At each end of an air cylinder's stroke up to 1 J is left after the air cushion, and this ring in the piston's face must take it quietly, from -10 to 60 °C. It sits in a dish 37 mm wide and 3.5 mm deep and should stand 1.5 mm out of it; it lands on a flat aluminium ring whose solid part runs from 28.6 to about 34 mm in diameter. Through its middle passes a 25 mm cushion sleeve, which is clamped to the dish's floor and has a neck there, 23 mm across and 1.8 mm high, under a shoulder that can hold the ring down. Air must be able to reach the piston when the ring lies on the cap. 6,000 a year.

Polyurethane of 90 Shore A takes repeated blows and can be moulded to shape in one shot, ready to fit.

It is 5 mm thick: 3.5 mm in the dish and 1.5 mm proud. At 36 mm across it leaves half a millimetre all round to bulge into; rubber shut in on all sides would hardly give. The bore is 27.5 mm, clear of the 25 mm sleeve.

At the foot a flange reaches inward to 23.2 mm. It is 2 mm thick under a shoulder that stands at 1.8 mm, so clamping the sleeve squeezes it by 0.2 mm and holds the ring without glue.

Four vents, 2.5 mm wide and 1.5 mm deep, cross the face. Without them a ring lying flat on the cap would keep most of the starting air from the piston's outer area. The walls have 1° of draft, and the mould parts at the rim of the face.

The model, in CadQuery:

```python
"""Piston buffer. The elastic end stop in each face of the piston; z = 0 on its seat."""

from math import radians, tan
import cadquery as cq

DRAFT = 1
BUFFER_D = 36
BUFFER_BORE = 27.5
BUFFER_THICK = 5
BUFFER_FLANGE_BORE, BUFFER_FLANGE = 23.2, 2  # pinched under the cushion sleeve's shoulder
VENTS, VENT_WIDTH, VENT_DEPTH, VENT_DRAFT = 4, 2.5, 1.5, 10  # let the air past a buffer that lies on the cap


def half_section(*points):
    """A round piece's half section through (diameter, z) points, to be revolved about z."""
    return cq.Workplane("XZ").polyline([(d / 2, z) for d, z in points]).close()


def buffer_profile():
    """From the bore of the flange, over the face, to the outside of the foot."""
    lean = 2 * tan(radians(DRAFT))
    return [(BUFFER_FLANGE_BORE, 0), (BUFFER_FLANGE_BORE + lean * BUFFER_FLANGE, BUFFER_FLANGE), (BUFFER_BORE, BUFFER_FLANGE), (BUFFER_BORE + lean * (BUFFER_THICK - BUFFER_FLANGE), BUFFER_THICK),
            (BUFFER_D, BUFFER_THICK), (BUFFER_D - lean * BUFFER_THICK, 0)]


buffer = half_section(*buffer_profile()).revolve(360, (0, 0, 0), (0, 1, 0))

top = VENT_WIDTH / 2
bottom = top - VENT_DEPTH * tan(radians(VENT_DRAFT))
vent = (
    cq.Workplane("XZ")
    .polyline([(-top, BUFFER_THICK), (-bottom, BUFFER_THICK - VENT_DEPTH), (bottom, BUFFER_THICK - VENT_DEPTH), (top, BUFFER_THICK)])
    .close()
    .extrude(BUFFER_D)
)
for n in range(VENTS):
    buffer = buffer.cut(vent.rotate((0, 0, 0), (0, 0, 1), 360 / VENTS * (n + 0.5)))

result = buffer
```
